Two lips of a robot arm meet face to face, and this part holds them together. It has to come off on site with a hex key, from outside. Two alike close round each seam; with three seams per arm that makes 720 a year.

Take z from the first shoulder. Both shoulders are Ø164, at z = 0 and 18, with necks of Ø116 between. The first lip is Ø124 from z = 4.5 to 9.5, with a square back. The second is Ø124 from 9.5 to 12.5, then falls on a cone of 20° to the neck at z = 13.96. The contact ring is Ø90 to Ø124; pilot and dowels inside it take shear and torque.

An elastic band, 1 mm thick, is stretched over the finished seam and must lie flush with the shoulders. The worst bending is 1,930 N·m, in a brake stop.

To keep the contact ring shut under 1,930 N·m, the lips need about 82 kN: the moment times the ring's area, 5,714 mm², over its section modulus, 135,200 mm³. Two screws can't pull that directly, so the 20° cone multiplies their force. At 15 kN each, and with friction of 0.15 on its flanks, the wedge gives some 135 kN, less what friction takes round the ring; this is to be tested.

I turn a ring in 7075-T6, so that groove and cone are cut in one chucking, and slit it into halves with 4 mm between them for drawing up. The groove is Ø126, clear of the lips' rims, so it bears only on cone and square back.

Each half takes one M8 x 30 screw's head and the other's thread, which makes the halves identical. The head lies in a 13.5 mm notch that leaves barely 2 mm of metal each side, one reason for the strong alloy. The outside is Ø162, which leaves room for the band.

CAD program (build123d, mm):

```python
"""Shoulder clamp."""

from dataclasses import dataclass
from math import radians, tan
from types import SimpleNamespace as Sizes
from build123d import *

COARSE = {2.5: 0.45, 3: 0.5, 4: 0.7, 5: 0.8, 6: 1, 8: 1.25, 10: 1.5, 12: 1.75, 16: 2}
TAP_DRILL = {2.5: 2.05, 3: 2.5, 4: 3.3, 5: 4.2, 6: 5, 8: 6.8, 10: 8.5, 12: 10.2, 16: 14}
CLEAR = {2.5: 2.9, 3: 3.4, 4: 4.5, 5: 5.5, 6: 6.6, 8: 9, 10: 11, 12: 13.5, 16: 17.5}
DRILL_POINT = 118
LEAD = 0.5  # lead-in chamfer
REAM_SHORT = 0.5  # a reamer stops short of a blind hole's floor


def facing(point, way, across=None):
    """A place whose z axis points along way."""
    return Location(Plane(origin=point, x_dir=across, z_dir=way))


@dataclass
class Holes:
    """A pattern of like holes. The z axis of each place points out of the material."""
    label: str
    places: list
    d: float
    depth: float
    blind: bool = False
    thread: float = 0  # length of thread, of which d is the major diameter
    fine: float = 0  # pitch, if not coarse
    counterbore: tuple = None
    countersink: float = 0
    reamed: bool = False

    @property
    def pitch(self):
        return self.fine or COARSE[self.d]

    @property
    def core(self):
        if self.reamed:
            return round(self.d) - (0.2 if self.d < 13 else 0.5)
        return (self.d - self.fine if self.fine else TAP_DRILL[self.d]) if self.thread else self.d

    @property
    def seats(self):
        return [p * Pos(0, 0, -self.counterbore[1] if self.counterbore else 0) for p in self.places]


def tapped(label, places, d, length, blind=False, fine=0):
    return Holes(label, places, d, length + (round(3 * COARSE[d]) if blind else 0), blind, length, fine)


def hole_section(h):
    mouth = [(h.d, 0.3)]
    if h.counterbore:
        mouth = [(h.counterbore[0], 0.3), (h.counterbore[0], -h.counterbore[1]), (h.d, -h.counterbore[1])]
    if h.countersink:
        mouth = [(h.countersink + 0.6, 0.3), (h.d, (h.d - h.countersink) / 2)]
    if not h.blind:
        return [(0, 0.3), *mouth, (h.d, -h.depth), (0, -h.depth)]
    sized = h.depth - REAM_SHORT if h.reamed else h.thread
    step = [(h.d, -sized), (h.core, -sized)] if sized else []
    return [(0, 0.3), *mouth, *step, (h.core, -h.depth), (0, -h.depth - h.core / 2 / tan(radians(DRILL_POINT / 2)))]


def drill(*patterns):
    """Cuts hole patterns into the part that is being built."""
    for h in patterns:
        hole = revolve(half_section(hole_section(h)), Axis.Z, mode=Mode.PRIVATE)
        with Locations(*[p * Rot(0, 0, 37) for p in h.places]):
            add(hole, mode=Mode.SUBTRACT)


def chamfered(corners):
    """The points of a half section whose corners are (diameter, z) or (diameter, z, chamfer), as (radius, z)."""
    points, out = [Vector(c[0] / 2, c[1]) for c in corners], []
    for k, (corner, p) in enumerate(zip(corners, points)):
        beside = (points[k - 1], points[(k + 1) % len(points)])
        out += [p + (q - p).normalized() * corner[2] for q in beside] if len(corner) > 2 else [p]
    return [(p.X, p.Y) for p in out]


def half_section(corners):
    with BuildSketch(Plane.XZ, mode=Mode.PRIVATE) as sketch:
        with BuildLine():
            Polyline(*chamfered(corners), close=True)
        make_face()
    return sketch.sketch


def block(x0, y0, z0, x1, y1, z1, mode=Mode.ADD):
    with Locations(((x0 + x1) / 2, (y0 + y1) / 2, (z0 + z1) / 2)):
        Box(abs(x1 - x0), abs(y1 - y0), abs(z1 - z0), mode=mode)


CAP_HEAD = {2.5: (4.5, 2), 3: (5.5, 2.5), 4: (7, 3), 5: (8.5, 4), 6: (10, 5), 8: (13, 6), 10: (16, 8), 12: (18, 10)}  # ISO 4762: head, key
BAND = 1
CLAMP_CONE = 20
CLAMP_SLIT = 4
CLAMP_SIDE = 0.3
LARGE_PLUG = Sizes(name="Large", body=(20, 30), heights=(10, 12), ears=(10, 50, 2), pitch=42, screw=(3, 8), way=24, amps=60)
LONG_PORT = dict(length=18, groove=4.5, face=9.5, lip=12.5, reach=5)
SHOULDER_PORT = Sizes(name="Shoulder", d=164, tip=124, neck=116, pilot=90, bore=84, floor=(12, 16), dowel=(8, 20), screw=(8, 30), screw_at=(70.5, 14), plug=LARGE_PLUG, **LONG_PORT)


def cone_z(port, d):
    """The z at which the second lip's cone has the diameter d."""
    return port.lip + (port.tip - d) / 2 * tan(radians(CLAMP_CONE))


def clamp_section(port):
    (a, b), bore, root, rim = (CLAMP_SIDE, port.length - CLAMP_SIDE), port.neck + 1, port.tip + 2, port.d - 2 * BAND
    return [(bore, a, 0.3), (rim, a, LEAD), (rim, b, LEAD), (bore, b, 0.3), (bore, cone_z(port, bore)), (root, cone_z(port, root)), (root, port.groove), (bore, port.groove)]


def clamp_holes(port):
    """Each half takes one screw's head and the other's thread."""
    (d, length), (x, seat), z, face = port.screw, port.screw_at, port.length / 2, CLAMP_SLIT / 2
    return [Holes("CLAMP SCREW", [facing((x, face, z), (0, -1, 0))], CLEAR[d], seat - face),
            tapped("CLAMP THREAD", [facing((-x, face, z), (0, -1, 0))], d, length - seat - face + 2, True)]


def head_notch(port):
    """The width of the notch in which a clamp screw's head lies."""
    return CAP_HEAD[port.screw[0]][0] + 0.5


port = SHOULDER_PORT

(x, seat), z = port.screw_at, port.length / 2
with BuildPart() as piece:
    revolve(half_section(clamp_section(port)), Axis.Z)
    block(-port.d, -port.d, 0, port.d, CLAMP_SLIT / 2, port.length, Mode.SUBTRACT)
    with BuildSketch(Plane.XZ.offset(-seat)):
        SlotCenterPoint((port.d / 2, z), (x, z), head_notch(port))
    extrude(amount=-port.d / 2, mode=Mode.SUBTRACT)
    drill(*clamp_holes(port))

result = piece.part
```
